Squeezed against the push handle, this piece lets a floor scrubber run; released, it must let the machine stop. It turns in two saddles for 6 mm rod, 82.5 mm to each side of centre, and the console's flat front lies 3.2 mm behind that axis. The handle is a 33 mm tube in an upright plane 24 mm behind the axis, 432 mm wide between centre lines low down and narrowing to its top, 185 mm above the axis. A sprung switch plunger with 8 mm of travel points forward out of the console, 60 mm left of centre and 28 mm above the axis; free, its tip stands 10.7 mm out from the console's front. Hands are wet, the pull should stay under 20 N, and 2,000 are needed a year.

One 6 mm rod can be grip, axle, switch finger and stop, so nothing has to be joined. Stainless 304 needs no coating, which hands and saddles would wear off.

The bow follows the handle's outline, 183 mm high, and leans 12.5° forward when free. A pull of 14° brings its top back by 183 × 0.243 = 44 mm, to the handle.

Both ends turn inward along the axis, through the saddles. The left one then rises as a 36 mm crank that leans 22° forward. The pull moves it by 28 × (tan 22° − tan 8°) = 7.4 mm at the plunger, within its travel. The right one drops as a 20 mm heel, which stops the free bail on the console.

Fully pulled, the bow leans 1.5° behind upright, so its return depends on the plunger's spring. That and the 20 N pull need a test.

CAD program (CadQuery, mm):

```python
"""Bail."""

import math
import cadquery as cq

BAIL_D = 6
BAIL_LEAN = 12.5
BAIL = [(210, 0, 16), (212, 36, 40), (122, 172, 60), (0, 185, 400)]  # half of the bow (y, height)
BAIL_END_Y = 60
BAIL_CRANK = 36
BAIL_CRANK_LEAN = 22
BAIL_HEEL = 20


def bends_of(corners):
    """For each inner corner (x, y, z, radius) of a run: where its arc starts, peaks and ends."""
    points, arcs = [cq.Vector(*c[:3]) for c in corners], []
    for before, point, after, corner in zip(points, points[1:], points[2:], corners[1:]):
        come, go = (point - before).normalized(), (after - point).normalized()
        half = come.getAngle(go) / 2
        leg = corner[3] * math.tan(half)
        arcs.append((point - come * leg, point + (go - come).normalized() * (corner[3] * (1 / math.cos(half) - 1)), point + go * leg))
    return arcs


def bent_run(corners):
    """The centre line of a bent rod or tube."""
    edges, last = [], cq.Vector(*corners[0][:3])
    for start, peak, end in bends_of(corners):
        edges += [cq.Edge.makeLine(last, start), cq.Edge.makeThreePointArc(start, peak, end)]
        last = end
    return cq.Wire.assembleEdges([*edges, cq.Edge.makeLine(last, cq.Vector(*corners[-1][:3]))])


def leaning(y, height, lean):
    return (-height * math.sin(math.radians(lean)), y, height * math.cos(math.radians(lean)))


BAIL_RUN = [
    leaning(-BAIL_END_Y, BAIL_CRANK, BAIL_CRANK_LEAN),
    (0, -BAIL_END_Y, 0, 10),
    *((*leaning(-y, h, BAIL_LEAN), r) for y, h, r in BAIL + [(-y, h, r) for y, h, r in BAIL[-2::-1]]),
    (0, BAIL_END_Y, 0, 10),
    (0, BAIL_END_Y, -BAIL_HEEL),
]

run = bent_run(BAIL_RUN)
result = (
    cq.Workplane(cq.Plane(origin=run.startPoint(), normal=run.tangentAt(0)))
    .circle(BAIL_D / 2)
    .sweep(run, transition="transformed")
)
```
